- The root of a drone's plug-in arm: it enters the hub's socket and holds the arm tube.
- Datum: the face that meets the socket; inward is negative.
- Socket: 32 mm bore, 25.5 mm deep, with a 3 mm key pin on top at −8 mm, tip at radius 14.6 mm. The first 2.1 mm belong to an O-ring.
- Hand collar: internal M45 × 1 thread, then a lip of 41.6 mm bore that pulls from 2 mm outward. It must slide back along the root. A 40 × 1 mm O-ring drags on the lip.
- Tube: 26.9 mm across, starting at −2.5 mm, bonded and pinned by four M3 × 8 screws at 17.5 mm.
- Connector holder: disc 28.6 × 1.2 mm, seated at −4 mm, with a 2.8 mm lug on top and a snap ring for a 29 mm bore.
- Load: 75 N upward at 259.5 mm.
- Rain; mass is critical. 1,800 a year.

The pilot, flange and tube seats must share one axis, so I turn the piece from 6061-T6 bar in two chuckings and hollow it while its outside is still thick. It is anodised.

The pilot is 31.94 mm across and 25 mm long. At the snap-ring groove its wall is 0.97 mm, and 19.5 N m gives about 30 MPa. The flange is 43.4 mm across: it passes the collar's thread but not its lip.

The tube is bonded at the flange and at the tip of a cone, about 41 mm apart, so the proof load becomes some 400 N at the flange and 480 N at the tip. Between these lands the 41 mm root is hollow with a 0.8 mm skin. It is thicker only behind the O-ring's groove and in a band under the screws, which gives 3.3 mm of thread.

One milled keyway, 3.08 mm wide, takes both the key and the holder's lug. It flares by 1.5 mm a side at its mouth to find the key, and stops short of the O-ring.

CAD program (CadQuery, mm):

```python
"""Arm spigot, about z, with z = 0 at the face that meets the socket and its top toward +x. CONE_START, CONE_END and JOINT_R are measured from the hub's middle."""

import cadquery as cq

GLUE = 0.2  # on the diameter, for a bond line of 0.1
ROOT_D = 41
TUBE_D = 26.9
CONE_START, CONE_END, CONE_TIP_D = 269, 283, 28.3
JOINT_R = 240.5
COLLAR_W = 9
THREAD_D = 45
THREAD_L = 5
FLANGE_D = 43.4
FLANGE_T = 2
BRAKE_RING_D = 40
BRAKE_GROOVE_W = 1.3
PILOT_D = 32
PILOT_L = 25
PILOT_PLAY = 0.06
PILOT_BORE = 30
LEAD_IN, SMALL_EDGE = 0.5, 0.3
SCREW_RING, SCREW_ANGLES = 18, (45, 135, 225, 315)  # outward from the collar's middle
COLLAR_MID = COLLAR_W / 2 - THREAD_L
TUBE_START, TUBE_STOP_D, TIP_LAND = -2.5, 25.7, 4  # the tube is bonded at the flange and again at the cone's tip
SPIGOT_SKIN, BRAKE_BORE, BRAKE_END, BAND_BORE, BAND_L = 0.8, 38.2, 4.5, 34.4, 4.6  # the root is hollow, but for a band under its screws
KEYWAY_W, KEYWAY_FLOOR_R, KEYWAY_FLARE = 3.08, 14, (1.5, 2.5)
HOLDER_SEAT_D = 29
HOLDER_T = 1.2
ARM_HOLDER_AT = -4
CIRCLIP_D = 30
CIRCLIP_GROOVE_W = 0.6
CIRCLIP_LAND = 1.2
TUBE_SEAT_D = TUBE_D + GLUE
SPIGOT_L, SPIGOT_BORE = CONE_END - JOINT_R, ROOT_D - 2 * SPIGOT_SKIN


def chamfered(*corners):
    """The points of a turned outline; a corner given as (diameter, z, size) is chamfered."""
    points = [cq.Vector(corner[0] / 2, corner[1]) for corner in corners]
    outline = []
    for k, (corner, point) in enumerate(zip(corners, points)):
        beside = (points[k - 1], points[(k + 1) % len(points)])
        outline += [point + (other - point).normalized() * corner[2] for other in beside] if len(corner) > 2 else [point]
    return [(p.x, p.y) for p in outline]


def groove(inner_d, outer_d, start, end):
    """The ring between two diameters that a groove takes out."""
    return cq.Workplane("XY", origin=(0, 0, start)).circle(outer_d / 2).circle(inner_d / 2).extrude(end - start)


ARM_GROOVE_AT = ARM_HOLDER_AT - HOLDER_T - CIRCLIP_GROOVE_W
BAND = [COLLAR_MID + SCREW_RING + side * BAND_L / 2 for side in (-1, 1)]
CONE_SLOPE = (ROOT_D - CONE_TIP_D) / 2 / (CONE_END - CONE_START)
INNER_KNEE = CONE_START - JOINT_R - SPIGOT_SKIN * CONE_SLOPE / 2
INNER_TIP_D = SPIGOT_BORE - 2 * CONE_SLOPE * (SPIGOT_L - TIP_LAND - INNER_KNEE)


def make_spigot():
    """Pilot, flange, root and cone. One flared keyway takes both the socket's key and the lug of the arm's holder."""
    pilot, land, (flare, flare_l) = PILOT_D - PILOT_PLAY, ARM_GROOVE_AT - CIRCLIP_LAND, KEYWAY_FLARE
    spigot = (
        cq.Workplane("XZ")
        .polyline(chamfered(
            (PILOT_BORE, -PILOT_L), (pilot, -PILOT_L, LEAD_IN), (pilot, 0), (FLANGE_D, 0), (FLANGE_D, FLANGE_T), (ROOT_D, FLANGE_T), (ROOT_D, CONE_START - JOINT_R), (CONE_TIP_D, SPIGOT_L),
            (TUBE_SEAT_D, SPIGOT_L, SMALL_EDGE), (TUBE_SEAT_D, SPIGOT_L - TIP_LAND), (INNER_TIP_D, SPIGOT_L - TIP_LAND), (SPIGOT_BORE, INNER_KNEE),
            (SPIGOT_BORE, BAND[1]), (BAND_BORE, BAND[1]), (BAND_BORE, BAND[0]), (SPIGOT_BORE, BAND[0]), (SPIGOT_BORE, BRAKE_END), (BRAKE_BORE, BRAKE_END), (BRAKE_BORE, FLANGE_T),
            (TUBE_SEAT_D, FLANGE_T, SMALL_EDGE), (TUBE_SEAT_D, TUBE_START), (TUBE_STOP_D, TUBE_START), (TUBE_STOP_D, ARM_HOLDER_AT), (HOLDER_SEAT_D, ARM_HOLDER_AT),
            (HOLDER_SEAT_D, land), (PILOT_BORE, land - LEAD_IN)))
        .close()
        .revolve(360, (0, 0, 0), (0, 1, 0))
        .cut(groove(BRAKE_RING_D, THREAD_D, FLANGE_T, FLANGE_T + BRAKE_GROOVE_W))
        .cut(groove(TUBE_STOP_D, CIRCLIP_D, ARM_GROOVE_AT, ARM_GROOVE_AT + CIRCLIP_GROOVE_W))
    )

    floor = cq.Workplane("YZ", origin=(KEYWAY_FLOOR_R, 0, 0))
    keyway = floor.center(0, ARM_HOLDER_AT - PILOT_L / 2).slot2D(PILOT_L + KEYWAY_W, KEYWAY_W, 90).extrude(PILOT_D / 2)
    mouth = (
        floor.polyline([(-KEYWAY_W / 2 - flare, -PILOT_L), (KEYWAY_W / 2 + flare, -PILOT_L), (KEYWAY_W / 2, flare_l - PILOT_L), (-KEYWAY_W / 2, flare_l - PILOT_L)])
        .close()
        .extrude(PILOT_D / 2)
    )
    spigot = spigot.cut(keyway.union(mouth))

    screw = cq.Workplane("YZ", origin=(ROOT_D / 4, 0, COLLAR_MID + SCREW_RING)).circle(3 / 2).extrude(ROOT_D / 2)
    for angle in SCREW_ANGLES:
        spigot = spigot.cut(screw.rotate((0, 0, 0), (0, 0, 1), angle))
    return spigot


result = make_spigot()
```
